In a water-jetting head, one hydraulic motor turns two spindles by toothed belts, and this part holds the motor and two water swivels above them. The datum is midway between the spindles, which stand 310 to each side. The motor's axis is 140 to the front, on a slide that shifts 12 either way to tension the belts. Its 36 mm shaft passes down, and four M8 screws hold it at 60 x 140. Each swivel needs a 50 opening and four M8 threads on a 90 circle, at 45°. Four posts with M10 threads stand 190 to each side at 95 to the rear, and 150 to each side at 205 to the front. Pulleys of 100 run beneath. Belt pull reaches 1.3 kN, in constant spray. Twelve a year.

Everything here bolts to one level, so a single flat plate keeps motor and swivels in line with the spindles. I laser cut it from 8 mm stainless 316, since paint would not last in the spray. At 8 thick, M8 threads get a full diameter of grip, so the slide and swivels screw straight into it without nuts.

The outline follows the belts. It is 790 long, runs straight behind the spindles and narrows forward to the motor. It covers all three pulleys, leaves a rim to which a belt guard can be welded below, and wastes no weight at the end of a long boom. Corners are rounded by 60 and 80.

The motor's shaft passes through a slot of 70 x 44. That leaves 17 each way for the 12 of belt adjustment, and 4 at each side. The post holes are 11 for M10, so the plate can be shifted until the swivels stand true over their spindles.

CAD program (build123d, mm):

```python
"""Drive plate."""

from math import cos, radians, sin, tan
from build123d import *

SPINDLE_Y = 310
MOTOR_X = -140


def polar(radius, angle, x=0, y=0):
    return (x + radius * cos(radians(angle)), y + radius * sin(radians(angle)))


def bolt_circle(diameter, count, start=0, x=0, y=0):
    return [polar(diameter / 2, start + 360 * k / count, x, y) for k in range(count)]


def grid(pitch_x, pitch_y, x=0, y=0, columns=2, rows=2):
    return [(x + pitch_x * (i - (columns - 1) / 2), y + pitch_y * (j - (rows - 1) / 2)) for i in range(columns) for j in range(rows)]


def rect(x0, x1, y0, y1, radius=0):
    return [(x0, y0, radius), (x1, y0, radius), (x1, y1, radius), (x0, y1, radius)]


def outline(points):
    """The face inside the corners (x, y), or (x, y, radius) where a corner is rounded."""
    corners = []
    for before, here, after in zip(points[-1:] + points[:-1], points, points[1:] + points[:1]):
        p, radius = Vector(here[:2]), here[2] if len(here) > 2 else 0
        u, v = (Vector(before[:2]) - p).normalized(), (Vector(after[:2]) - p).normalized()
        half = radians(u.get_angle(v)) / 2
        corners.append([p + u * radius / tan(half), p + (u + v).normalized() * (radius / sin(half) - radius), p + v * radius / tan(half)] if radius else [p])
    edges = []
    for corner, following in zip(corners, corners[1:] + corners[:1]):
        if len(corner) == 3:
            edges.append(Edge.make_three_point_arc(*corner))
        if (following[0] - corner[-1]).length > 1e-6:
            edges.append(Edge.make_line(corner[-1], following[0]))
    return Face(Wire(edges))


DRIVE_POSTS = [(95, -190), (95, 190), (-205, 150), (-205, -150)]
SPINDLE_XY = grid(0, 2 * SPINDLE_Y, columns=1)
DRIVE_PLATE_T = 8
DRIVE_PLATE_OUTLINE = [(120, -SPINDLE_Y - 85, 80), (120, SPINDLE_Y + 85, 80), (-70, SPINDLE_Y + 85, 80), (-240, 170, 60), (-240, -170, 60),
    (-70, -SPINDLE_Y - 85, 80)]
DRIVE_PLATE_SHAFT = rect(MOTOR_X - 35, MOTOR_X + 35, -22, 22, 20)
DRIVE_PLATE_SLIDE_D, DRIVE_PLATE_SLIDE_HOLES = 8, grid(60, 140, MOTOR_X)
DRIVE_PLATE_SWIVEL_D, DRIVE_PLATE_SWIVEL_HOLES = 50, SPINDLE_XY
DRIVE_PLATE_SWIVEL_SCREW_D, DRIVE_PLATE_SWIVEL_SCREW_HOLES = 8, [point for xy in SPINDLE_XY for point in bolt_circle(90, 4, 45, *xy)]
DRIVE_PLATE_POST_D, DRIVE_PLATE_POST_HOLES = 11, DRIVE_POSTS

with BuildPart() as part:
    with BuildSketch():
        add(outline(DRIVE_PLATE_OUTLINE))
        add(outline(DRIVE_PLATE_SHAFT), mode=Mode.SUBTRACT)
        with Locations(*DRIVE_PLATE_SLIDE_HOLES):
            Circle(DRIVE_PLATE_SLIDE_D / 2, mode=Mode.SUBTRACT)
        with Locations(*DRIVE_PLATE_SWIVEL_HOLES):
            Circle(DRIVE_PLATE_SWIVEL_D / 2, mode=Mode.SUBTRACT)
        with Locations(*DRIVE_PLATE_SWIVEL_SCREW_HOLES):
            Circle(DRIVE_PLATE_SWIVEL_SCREW_D / 2, mode=Mode.SUBTRACT)
        with Locations(*DRIVE_PLATE_POST_HOLES):
            Circle(DRIVE_PLATE_POST_D / 2, mode=Mode.SUBTRACT)
    extrude(amount=DRIVE_PLATE_T)

result = part.part
```
